The camera of a racing quadcopter sits between two upright side plates, and cross posts hold these together.

- Side plates: 3 mm thick, inner faces 28 mm apart. An M3 screw, 8 mm long, comes through each plate into the post's end.
- Seen from the side, one post lies 21.2 mm from the camera's pivot, 14.5° below the horizontal. The other lies 23.5 mm away, 68.8° above it.
- The lens is 15 mm in diameter, reaches 21 mm from the pivot and swings between the posts. It must reach 15° and 40° up, and more is welcome.
- The posts take knocks in crashes and are in plain view.
- Both places take the same part: 2,000 a year.

A 28 mm post with a thread in each end is quick lathe work in 6061 aluminium, anodised black because it shows. The ends are 5 mm in diameter, which gives the side plates a flat seat around the M3 hole.

Each screw enters 5 mm, so the thread runs 7 mm deep and the drill 8.2 mm.

The middle is waisted to 4.2 mm for the lens. A plain 5 mm post would stop its downward swing at 13.7° up: the two radii add to 10 mm, at 21.2 mm from the pivot. The waist brings that to 12.5°, and adds about a degree at the upper end too. The taper runs from 5.5 to 8 mm from each end, so it starts over the thread; the thinnest wall there is still about 0.75 mm.

The part in CadQuery (millimetres):

```python
"""Cage post."""

from math import radians, tan
import cadquery as cq

M3 = 3.0
STANDOFF_D = 5.0
CAGE_GAP = 28.0  # for a full-size camera
POST_WAIST, POST_END, POST_TAPER = 4.2, 5.5, 2.5
TAPPED_DEEP, DRILLED_DEEP, M3_CORE, MOUTH = 7.0, 8.2, 2.5, 0.2  # the tapped hole in each end
EDGE = 0.3
side = [(STANDOFF_D / 2, POST_END), (POST_WAIST / 2, POST_END + POST_TAPER)]
length = CAGE_GAP

r, point = STANDOFF_D / 2, M3_CORE / 2 / tan(radians(59))
half = [
    (0, DRILLED_DEEP + point),
    (M3_CORE / 2, DRILLED_DEEP),
    (M3_CORE / 2, TAPPED_DEEP),
    (M3 / 2, TAPPED_DEEP),
    (M3 / 2, MOUTH),
    (M3 / 2 + MOUTH, 0),
    (r - EDGE, 0),
    (r, EDGE),
    *side,
]
result = (
    cq.Workplane("XZ")
    .polyline(half + [(radius, length - z) for radius, z in half[::-1]])
    .close()
    .revolve(360, (0, 0, 0), (0, 1, 0))
)
```
